A removable drone wing turns about its main joiner unless a second member, 105 mm behind, holds it. That member also lines up the rear of the wing as it slides on. Distances run outboard from the wing's root face.
- Fuselage socket: 10.25 mm bore, 35 mm deep, with a chamfered mouth.
- In the wing: a 14 mm root rib bored 10.2 mm, ribs at 150 and 315 mm bored 10.2 mm, and a boom fitting from 316.5 to 353.5 mm bored 10.1 mm.
- Load: up to 530 N vertically between root rib and socket, when one front lift rotor pulls alone.
- The wing comes off after every day's flying, outdoors.
- 240 a year, two per aircraft.

The bores call for a 10 mm member, and tube of that size is stock. A 1 mm wall in 7075-T6 has 28 mm² of section, so 530 N shears it at 19 MPa on average. Taken to the middle of the 14 mm rib, the force bends it with 530 × 7 = 3.7 N m. That is 64 MPa on 58 mm³, far below the yield of about 500 MPa, so a solid bar would only add mass.

The tube runs from 30 mm inside the fuselage to 355 mm out in the wing, 385 mm in all. It stops 5 mm short of the socket's floor, so the root faces close first. At the other end it passes right through the boom fitting, for a full bond.

It is sawn to length. A 0.6 mm chamfer on the fuselage end finds the socket.

The part in FreeCAD (millimetres):

```python
"""Rear spar."""

import FreeCAD as App
import Part
from FreeCAD import Vector

REAR_SPAR = (10, 1, -30, 355)
LEAD_IN = 1


def peg(d, z0, z1):
    return Part.makeCylinder(d / 2, z1 - z0, Vector(0, 0, z0))


def tube(d, wall, z0, z1):
    return peg(d, z0, z1).cut(peg(d - 2 * wall, z0, z1))


def nosed(d, wall, z0, z1):
    """Tube or, without a wall, rod, with a lead-in on its first end."""
    length = tube(d, wall, z0, z1) if wall else peg(d, z0, z1)
    rim = [
        e
        for e in length.Edges
        if isinstance(e.Curve, Part.Circle)
        and abs(e.Curve.Center.z - z0) < 1e-6
        and abs(e.Curve.Radius - d / 2) < 1e-6
    ]
    return length.makeChamfer(nose_of(wall), rim)


def nose_of(wall):
    return 0.6 if 0 < wall <= LEAD_IN else LEAD_IN


result = nosed(*REAR_SPAR)
Part.show(result)
```
